A toy wagon's towing hook is a 2 mm wire that passes through the wagon's 3 mm rear wall. One wall is too thin to hold it straight, so a second piece, 3 mm thick along the wire, sits against the wall's inner face and shares the grip. With the wire's centre as datum, the flat underside of the wagon's floor is 4.25 mm above and the ground 10 mm below. A child may tug the hook rearward with 30 N, 5.75 mm above the wire, which tries to lift the wire's inner end. On the locomotive, the floor is 4.4 mm above the wire, and the tender can press the hook down with about 1 N, 18.5 mm behind the wall's middle. Each train has six of these pieces, 12,000 a year.

The tug makes a moment of 30 × 5.75 = 173 N mm. Wall and block resist it across 3 mm between their middles, so the block is pushed upward with about 57 N. The tender's load on the locomotive's hook gives only 1 × 18.5 / 3 = 6 N. The block should therefore lean on the floor and not on the wire's friction.

Its top edge is flat and lies 4.25 mm above the wire, right against a wagon's floor and 0.15 mm short of the locomotive's. At 9 mm wide and 3 mm thick, it presses there with 57 / 27 = 2.1 MPa. The hole is drilled to 1.9 mm and grips the 2 mm wire, with 3.3 mm of wood above it and 3.8 mm below.

At 12,000 a year, a piece this small is best cut by laser from the gaps in the train's own 3 mm plywood. The lower corners have a 3 mm radius, which also shows which way up the block goes.

CAD program (build123d, mm):

```python
"""Hook block. Doubles the wall's grip on the hook's shank, and bears on the floor's underside when the hook is pulled"""

from build123d import *

T = 3  # sheet
PRESS_BORE = 1.9  # plywood that grips a plain rod; drilled, as it is too fine for the laser in this sheet
WAGON_FLOOR_Z = 14.25
HOOK_BLOCK = 9  # across the block that doubles the wall
HOOK_Z = 10

with BuildPart() as block:
    with BuildSketch() as outline:
        with Locations((0, WAGON_FLOOR_Z - HOOK_Z - HOOK_BLOCK / 2)):
            Rectangle(HOOK_BLOCK, HOOK_BLOCK)
        fillet(outline.vertices().group_by(Axis.Y)[0], T)
        Circle(PRESS_BORE / 2, mode=Mode.SUBTRACT)
    extrude(amount=T)

result = block.part
```
